The front rail of a bottle gripper comes down with the hold-down but lies over none of the held bottles. It needs a soft face in case a stray bottle stands under it.

- Rail: aluminium profile, 760 mm long and 45 mm wide, with 2 mm bevels along its edges and a 10 mm slot along the middle of its underside.
- The neighbouring rails carry bars 20 mm deep, and this face must stay above their undersides.
- Force: up to 740 N with the rails' own weight, at worst on a single 48 mm cap, which must not be marked.
- It must stay on when the empty gripper swings at 1.65 g, and leave nothing hard below the rail.
- Damp hall, 5 to 40 °C, with traces of oil from the air supply.
- One a gripper, 400 a year.

A plain strip cut from NBR sheet does the job. NBR bears the oil in the exhaust air, and a flat strip needs no mould.

It is 41 mm wide, exactly the flat between the rail's bevels, so no edge hangs over to be peeled off. It runs the rail's full 760 mm. It is glued on, because screw heads would put something hard under the rail. The slot leaves a bonding strip of 15.5 mm on each side.

If the full 740 N lands on one cap, the pressure is about 0.44 MPa. Medium-hard rubber 8 mm thick then gives about 1 mm and doesn't bottom out. At 8 mm the pad also stays 12 mm above the undersides of the neighbouring bars. The corners are rounded by 2 mm.

CAD program (CadQuery, mm):

```python
"""Rail pad."""

import cadquery as cq

RAIL_W = 45
RAIL_HALF = 380
RAIL_PAD_T = 8

result = (
    cq.Workplane("XY")
    .rect(2 * RAIL_HALF, RAIL_W - 4)
    .extrude(RAIL_PAD_T)
    .edges("|Z")
    .fillet(2)
)
```
